Two joints of a robot arm are driven by belts, and both use this part to hang the motor in the casting and set the belt's tension. That makes 3,000 a year.

With the motor's axis as origin and v pointing to the driven joint:
- Motor: 60 mm square with its corners rounded to a 22 mm radius, so 67 mm across them, 1.7 kg, with a 24 mm pilot and four M4 threads on a 40 mm circle, at 45°. It lies behind the casting's seat, in a well of about 70 mm.
- Casting: four M4 threads at (±20, 36) and (±20, 51). The seat is 53 mm wide and ends at v = 61.
- The pulley starts 8 mm or more above the seat, the belt 9 mm or more.
- The belt needs 2 mm of adjustment along v, and pulls the motor's shaft with up to 200 N.
- Everything is screwed from the belt's side.

The motor can only be held from its front, so a flat plate reaches from its face to the seat beside the well. I laser-cut it from 4 mm mild steel, then countersink and zinc-plate it. Nothing needs bending.

The outline is a 25.5 mm radius round the motor's axis that runs out to two corners beyond the casting's threads, 51 mm wide and ending at v = 59. That leaves room to move 1 mm either way on the seat.

The motor is centred by a 24.2 mm hole and held by four countersunk M4, whose heads lie flush under the belt. The four holes to the casting are slots, 4.5 mm wide with 2 mm of travel along v, so the plate is drawn back to tighten the belt and then clamped.

Friction holds that setting. Four M4 at 3 kN each and a friction of 0.15 hold 1.8 kN, nine times the belt's pull.

CAD program (CadQuery, mm):

```python
"""Motor plate."""

import cadquery as cq

CLEAR = {2: 2.4, 2.5: 2.9, 3: 3.4, 4: 4.5, 5: 5.5, 6: 6.6}
COUNTERSINK = {3: 6.8, 4: 9}
MOTOR2 = dict(pilot=24, pcd=40, bolt=4)
FORK2 = dict(plate=4, plate_slots=[(-20, 36), (20, 36), (20, 51), (-20, 51)])
TENSION_TRAVEL = 2

m, f = MOTOR2, FORK2
clear = CLEAR[m["bolt"]]

result = (
    cq.Workplane("XY")
    .moveTo(-25.5, 0)
    .threePointArc((0, -25.5), (25.5, 0))
    .lineTo(25.5, 59)
    .lineTo(-25.5, 59)
    .close()
    .extrude(f["plate"])
    .edges("|Z and >Y")
    .fillet(5)
    # pilot
    .faces(">Z")
    .workplane(origin=(0, 0, 0))
    .hole(m["pilot"] + 0.2)
    # motor holes
    .faces(">Z")
    .workplane(origin=(0, 0, 0))
    .polarArray(m["pcd"] / 2, 45, 360, 4)
    .cskHole(clear, COUNTERSINK[m["bolt"]], 90)
    # plate slots
    .faces(">Z")
    .workplane(origin=(0, 0, 0))
    .pushPoints(f["plate_slots"])
    .slot2D(TENSION_TRAVEL + clear, clear, 90)
    .cutThruAll()
)
```
